Cooling air enters the robot's base through vents in its side. A bracket has to hold the fan behind them, standing on the deck plate. Two per robot, 300 a year.

Datum: deck surface, and the vertical plane where the air duct begins; outward is toward the vents.

- Fan: 60 × 60 × 15 mm, 35 g, holes on a 50 mm square, its middle 49 mm above the deck. It sits inboard of the plane and blows inward.
- Duct: a soft frame 120 wide and 76 high, centred on the fan, bonded on the plane. All air must pass through the fan.
- Deck: two M4 threads, 11 mm inboard of the plane and 45 mm to each side of the fan's middle.

A technician must be able to remove it from above with the fan still on. Loads are only the fan's weight, driving jolts and the inward push of the duct, which the robot's cover squeezes by up to 2 mm.

The fan weighs only 35 g, and the soft duct pushes lightly. Even 20 N at the fan's middle, 49 mm up, would put just 22 MPa on the bend and bow the upright by about 0.3 mm. So stiffness is no problem, and one bend does the job. I laser-cut and bend the bracket from 1.5 mm aluminium 5052, left bare.

The upright is 120 mm wide and 87 mm high, so its top and sides end flush with the duct and the whole frame has a face to bond to. The sheet also closes the area round the fan, so air enters only through the 57 mm hole in the middle. Four 4.5 mm holes take the fan's screws.

The foot turns inboard and ends 18 mm from the duct's plane. Its two screws are 45 mm from the middle and the fan is only 30 mm to each side, so a driver reaches them straight from above.

The part in build123d (millimetres):

```python
"""Fan bracket. The duct lies on x = 0, and the fan on the other face."""

from build123d import *

def four(x, y, at=(0, 0)):
    """The corners of a pattern, x and y to each side of a point."""
    return [(at[0] + i * x, at[1] + k * y) for i in (-1, 1) for k in (-1, 1)]


UP = (0, 0, 1)
RIGHT = (1, 0, 0)
BACK = (0, 1, 0)
SIDES = (1, -1)
CLEAR = {3: 3.4, 4: 4.5, 5: 5.5, 6: 6.6, 8: 9}
DECK_Z = 199
DECK_T = 4
DECK_TOP = DECK_Z + DECK_T
BRACKET_T = 1.5
FAN_Z = 252
FAN_SIZE = 60
FAN_HOLES = four(25, 25)
FAN_FEET = [(-11, -45), (-11, 45)]
DUCT = (120, 76, 15)
BASE = (Align.CENTER, Align.CENTER, Align.MIN)
HANGING = (Align.CENTER, Align.CENTER, Align.MAX)
CUT = Mode.SUBTRACT


def facing(point, way=UP, across=None):
    """A place whose z points the given way."""
    z = Vector(way).normalized()
    x = Vector(across or (RIGHT if abs(z.X) < 0.9 else BACK))
    return Location(Plane(origin=point, z_dir=z, x_dir=x - z * x.dot(z)))


def on_x(points, x, way):
    return [facing((x, y, z), way) for y, z in points]


def shifted(points, by):
    return [(x + by[0], y + by[1]) for x, y in points]


def disc(d, z0, z1, at=((0, 0),), mode=Mode.ADD):
    with Locations(*[(x, y, z0) for x, y in at]):
        Cylinder(d / 2, z1 - z0, align=BASE, mode=mode)


def drill(d, depth, places):
    with Locations(*places):
        Cylinder(d / 2, depth, align=HANGING, mode=CUT)


def folded(points, t, plane):
    """The section of a sheet bent along these points of its middle, with an inside radius of one thickness."""
    line = [Vector(*p) for p in points]
    ways = [(b - a).normalized() for a, b in zip(line, line[1:])]
    left = [Vector(-w.Y, w.X) for w in ways]
    mitres = [left[0], *((a + b) / (1 + a.dot(b)) for a, b in zip(left, left[1:])), left[-1]]
    with BuildSketch(plane) as section:
        outline = [p - m * t / 2 for p, m in zip(line, mitres)] + [p + m * t / 2 for p, m in zip(line, mitres)][::-1]
        Polygon(*[(p.X, p.Y) for p in outline], align=None)
        for p, m, a, b in zip(line[1:], mitres[1:], ways, ways[1:]):
            for side in SIDES:
                fillet(section.vertices().sort_by_distance(p + m * side * t / 2)[0], t if side * a.cross(b).Z > 0 else 2 * t)
    return section.sketch


t, height = BRACKET_T, FAN_Z - DECK_TOP
with BuildPart() as bracket:
    extrude(folded([(-18, t / 2), (-t / 2, t / 2), (-t / 2, height + DUCT[1] / 2)], t, Plane.XZ), amount=DUCT[0] / 2, both=True)
    drill(FAN_SIZE - 3, t, on_x([(0, height)], 0, RIGHT))
    drill(CLEAR[4], t, on_x(shifted(FAN_HOLES, (0, height)), 0, RIGHT))
    disc(CLEAR[4], 0, t, FAN_FEET, CUT)

result = bracket.part
```
